- This plate ties a lifting column's guide mast and screw drive to the base of a palletizing station.
- Datum: lift axis, x toward the mast, on the deck's top.
- Deck: six M16 threads at x = −85, 10 and 290, y = ±150.
- Mast: upright box, 101.6 x 304.8 mm, near face at x = 163.5.
- Drive: four tubes of 22.2 mm stand on a 132 mm circle at 60, 120, 240 and 300°. M12 screws come down through them. The drive must stand square to the mast's rails.
- Two rubber buffers with M10 studs, 16 mm long, at x = 58, y = ±125.
- Cable clips with M5 screws at x = 119, y = −50 and −105.
- Room: x from −200 to 335. Cabinet walls stand at y = ±194, and a 25.4 mm duct passes inside each.
- Load: 2.24 kN m overturning, 11 kN down through the drive.
- 150 a year.

One plate carries both mast and drive, so their alignment doesn't depend on the deck. It is S235, 19.05 mm thick, laser-cut to 425 x 332 mm, then drilled and tapped. The ducts set the width: edges at ±166 mm leave just under 3 mm beside each duct.

The thickness comes from the threads. The buffers' 16 mm studs stay within the plate, and the M12 screws hold in 13 mm of thread below their seats. Those seats are 22.5 mm across and 2 mm deep. They locate the four tubes and are milled after the mast is welded on, in line with the rails, because welding would tilt them.

With the arm out sideways, 2.24 kN m over 300 mm between bolt rows is 7.5 kN, or 2.5 kN for each M16. With the arm out to the rear, away from the mast, only the two at x = 290 pull. The plate bends too easily to carry the pressure back to its rear end, so the mast tips over its near face at x = 163.5: 2.24 kN m over 126.5 mm is 17.7 kN, or 8.9 kN for each M16. Their holes are 19 mm, which gives play for a welded deck.

The part in build123d (millimetres):

```python
"""Mast foot. z = 0 is the floor, 150 below the deck's top."""

import math
from collections import namedtuple
from build123d import *

SLAB = 19.05
PITCH = {3: 0.5, 4: 0.7, 5: 0.8, 6: 1, 8: 1.25, 10: 1.5, 12: 1.75, 14: 2, 16: 2, 22: 1.5}
DECK_Z = 150
CLIP_REACH = 13
MAST_Z = (DECK_Z + SLAB, 1050)
BUFFER_X = 58
BUFFER_Y = 125
MAST_FOOT_X = (-110, 315)
MAST_FOOT_HALF = 166
MAST_BOLT_X = (-85, 10, 290)
MAST_BOLT_Y = 150
SERVO_LEAD_X = 132
SERVO_CLIP_Y = (-50, -105)
TOWER_CIRCLE = 132
TOWER_ANGLES, TOWER_SEAT, TOWER_SINK = (60, 120, 240, 300), 22.5, 2  # the drive's four tubes: their angles, and their seats' diameter and depth
Z = Vector(0, 0, 1)


def polar(r, angle, z=0.0):
    return Vector(r * math.cos(math.radians(angle)), r * math.sin(math.radians(angle)), z)


def frame(origin, z=Z, x=None):
    return Plane(origin=origin, z_dir=z, x_dir=x).location


def outline(points, plane=Plane.XY):
    """A sketch through (u, v); a third number rounds that corner, or chamfers it if negative."""
    stops = []
    for before, (u, v, *size), after in zip(points[-1:] + points[:-1], points, points[1:] + points[:1]):
        here = Vector(u, v)
        if not size or not size[0]:
            stops.append([here])
            continue
        a, b = ((Vector(*p[:2]) - here).normalized() for p in (before, after))
        half = math.radians(a.get_angle(b)) / 2
        back = -size[0] if size[0] < 0 else size[0] / math.tan(half)
        middle = [] if size[0] < 0 else [here + (a + b).normalized() * size[0] * (1 / math.sin(half) - 1)]
        stops.append([here + a * back, *middle, here + b * back])
    edges = []
    for stop, following in zip(stops, stops[1:] + stops[:1]):
        if len(stop) > 1:
            edges.append(Edge.make_three_point_arc(*stop) if len(stop) == 3 else Edge.make_line(*stop))
        if (following[0] - stop[-1]).length > 1e-6:
            edges.append(Edge.make_line(stop[-1], following[0]))
    face = Face(Wire(edges))
    return Sketch([plane * (face if face.normal_at().Z > 0 else -face)])


def block(x, y, z, r=0, mode=Mode.ADD):
    """A block between the pairs x, y and z, with upright edges of radius r."""
    (x0, x1), (y0, y1), (z0, z1) = sorted(x), sorted(y), sorted(z)
    extrude(outline([(x0, y0, r), (x1, y0, r), (x1, y1, r), (x0, y1, r)], Plane.XY.offset(z0)), z1 - z0, mode=mode)


def span(size, middle=0.0):
    return middle - size / 2, middle + size / 2


Hole = namedtuple("Hole", "at along d depth tap thread pitch sink kind", defaults=(0, 0, 0, 0, "drill"))


def plain(places, along, d, depth, **words):
    return [Hole(Vector(p), Vector(along), d, depth, **words) for p in places]


def tapped(places, along, size, thread, pitch=None):
    pitch = pitch or PITCH[size]
    return plain(places, along, round(size - pitch + 0.001, 1), thread + 2 * pitch, tap=size, thread=thread, pitch=pitch)


def tapped_through(places, along, size, through, pitch=None):
    return tapped(places, along, size, through + 2 * (pitch or PITCH[size]) + 0.1, pitch)


def drill(p, holes):
    """Drills, taps and cuts flat seats. The piece keeps its list of holes and its shape before them."""
    blank, cutters = p.part, []
    for h in holes:
        point = 0 if h.kind == "flat" else h.d / 2 / math.tan(math.radians(59))
        mouth = [(h.sink / 2 + 0.2, -0.2), (h.d / 2, (h.sink - h.d) / 2)] if h.sink else [(h.tap / 2, -0.2), (h.tap / 2, h.thread), (h.d / 2, h.thread)] if h.tap else [(h.d / 2, -0.2)]
        section = outline([(0, -0.2), *mouth, (h.d / 2, h.depth), (0, h.depth + point)], Plane.XZ).face()
        cutters.append(frame(h.at, h.along) * Rot(0, 0, 30) * Solid.revolve(section, 360, Axis.Z))
    add(cutters, mode=Mode.SUBTRACT)
    p.part.blank, p.part.holes = blank, holes


MAST_BOLTS = [(x, s * MAST_BOLT_Y) for x in MAST_BOLT_X for s in (-1, 1)]
level = lambda points, z: [(x, y, z) for x, y in points]
TOWER_BOLTS = lambda z: [polar(TOWER_CIRCLE / 2, a, z) for a in TOWER_ANGLES]
SERVO_CLIPS = [(SERVO_LEAD_X - CLIP_REACH, y) for y in SERVO_CLIP_Y]
BUFFERS = [(BUFFER_X, s * BUFFER_Y) for s in (-1, 1)]

with BuildPart() as p:
    block(MAST_FOOT_X, span(2 * MAST_FOOT_HALF), (DECK_Z, MAST_Z[0]), 12)
    drill(p, plain(level(MAST_BOLTS, MAST_Z[0]), -Z, 19, SLAB + 0.5) + plain(TOWER_BOLTS(MAST_Z[0]), -Z, TOWER_SEAT, TOWER_SINK, kind="flat") + tapped_through(TOWER_BOLTS(MAST_Z[0] - TOWER_SINK), -Z, 12, SLAB - TOWER_SINK)
          + tapped_through(level(BUFFERS, MAST_Z[0]), -Z, 10, SLAB) + tapped(level(SERVO_CLIPS, MAST_Z[0]), -Z, 5, 9))

result = p.part
```
